A fuel pump's rocking arm is a riveted stack, and this is its upper outer ply. Datum: the pivot axis and the arm's mid-plane, x along the arm.

At the pivot the ply's inner face is 4.5 mm above the mid-plane, to leave a slot for links. Packing fills the slot's end from x = 3.5 to 21. Further out the ply lies on a middle ply whose face is at 1.5 mm, and from x = 107 a side plate lies on its outer face.

A hardened bush of 9.53 mm is held in the ply at the pivot. Rivets of 3.2 mm, with 5.5 mm heads, pass at (15.5, −1.5), (16, 6.5), (8.5, 17.5), (40.5, 0.5), (115.5, 1) and (130.5, 4).

An eccentric rubs on the lower edge, which runs from (101.5, −7.5) at 12° upward to x = 144. This ply's share of its push is 95 N at x = 124.5, up to 2,000 times a minute, in oil. The edge is finished with the whole stack. 20,000 a year.

The rubbing edge needs a hard skin and the rest a tough core, so the ply is 2.5 mm 16MnCr5, stamped in a progressive die and case hardened.

It must drop 3 mm between the end of the packing at x = 21 and the rivet head that starts at 37.75. A 25° step centred near x = 30.5 does that, with a 4 mm inner radius so that the sheet doesn't crack.

The blade tapers toward the pad as the bending moment falls. At x = 30 it is 18.7 mm deep, and the stress is 95 × 94.5 / (2.5 × 18.7²/6) = 62 MPa, low for this steel.

Round the pivot at least 3.5 mm of metal surrounds the 9.5 mm hole, which grips the bush with 0.03 mm of interference. The hole and the pad edge are ground after riveting, so they line up with the other plies. Rivet holes are 3.3 mm, for the shanks to fill as they are set.

CAD program (OpenSCAD, mm):

```openscad
// Upper ply. The origin is on the pivot axis, in the ply's inner face there: z = 0 is 4.5 mm above the arm's mid-plane.

$fn = 96;
eps = 0.01;

PLY_T = 2.5;
CORE_T = 3;
PLY_JOGGLE = [30.5, 25, 4];  // a joggle's middle, angle and inner radius
RIVET_HOLE = 3.3;
HORN_RIVET = [8.5, 17.5];  // in the lug that stands toward +y at the pivot end
ROOT_RIVETS = [[15.5, -1.5], [16, 6.5], HORN_RIVET];
ARM_RIVETS = [[40.5, 0.5]];
PAD_RIVETS = [[115.5, 1], [130.5, 4]];
// the cam face starts here; it is ground flush across the plies after riveting
CAM_X = 101.5;
CAM_Y = -7.5;
CAM_ANGLE = 12;
CAM_FACE = [for (c = [[0, 20], [8.5, 1.5], [42.5, 1.5]])
    [CAM_X + c[0], CAM_Y + c[0] * tan(CAM_ANGLE), c[1]]];
TIP = [CAM_FACE[2], [141.5, 6, 2], [130, 9.5, 6]];
NECK = [107, 4];
ROOT_Y = [-8.3, 11.3];
BLADE = [CAM_FACE[0], each TIP, [each NECK, 20]];
HUB_X = 8.5;
HEEL_X = 3.5;
HORN_Y = 22.5;
HORN = [[15.5, ROOT_Y[1] + 0.5, 1.5], [13, HORN_Y, 4]];
OUTER_PLY = [[-9, -HUB_X, 8], each BLADE, each HORN, [HEEL_X, HORN_Y, 5], [-9, 5, 9]];
ALL_RIVETS = concat(ROOT_RIVETS, ARM_RIVETS, PAD_RIVETS);
BUSH_HOLE = 9.5;

thickness = PLY_T;
rise = -CORE_T;

angle = PLY_JOGGLE[1];
radius = PLY_JOGGLE[2];
run = abs(rise) / tan(angle) / 2;
shift = thickness * tan(angle / 2);
x = PLY_JOGGLE[0] - shift / 2;

function xy(c) = [c[0], c[1]];
function unit(v) = v / norm(v);

// The arc of radius r that rounds corner p; u and v point along its two edges, away from p.
function fillet(p, u, v, r) =
    let (
        half = acos(u * v) / 2,
        centre = p + unit(u + v) * r / sin(half),
        from = p + u * r / tan(half) - centre,
        start = atan2(from[1], from[0]),
        sweep = -sign(cross(u, v)) * (180 - 2 * half),
        steps = ceil($fn * abs(sweep) / 360)
    )
    [for (i = [0 : steps]) centre + r * [cos(start + sweep * i / steps), sin(start + sweep * i / steps)]];

// A profile from corners [x, y] or [x, y, radius].
module outline(corners) {
    n = len(corners);
    polygon([
        for (i = [0 : n - 1])
            let (
                c = corners[i],
                p = xy(c),
                u = unit(xy(corners[(i + n - 1) % n]) - p),
                v = unit(xy(corners[(i + 1) % n]) - p)
            )
            each (len(c) == 3 ? fillet(p, u, v, c[2]) : [p])
    ]);
}

// The section of a joggled sheet whose underside runs through corners toward +x.
module band(corners, thickness, shift) {
    a = corners[0][1];
    b = corners[3][1];
    top = [
        [corners[3][0], b + thickness],
        [corners[2][0] + shift, b + thickness, corners[1][2]],
        [corners[1][0] + shift, a + thickness, corners[2][2]],
        [corners[0][0], a + thickness]
    ];
    outline(concat(corners, top));
}

module blank() {
    difference() {
        outline(OUTER_PLY);
        for (p = ALL_RIVETS)
            translate(p) circle(d = RIVET_HOLE);
        circle(d = BUSH_HOLE);
    }
}

module sheet() {
    rotate([90, 0, 0])
        linear_extrude(height = 100, center = true)
            band(
                [[-200, 0], [x - run, 0, radius], [x + run, rise, radius + thickness], [200, rise]],
                thickness,
                shift
            );
}

intersection() {
    translate([0, 0, rise - eps])
        linear_extrude(height = thickness + abs(rise) + 2 * eps)
            blank();
    sheet();
}
```
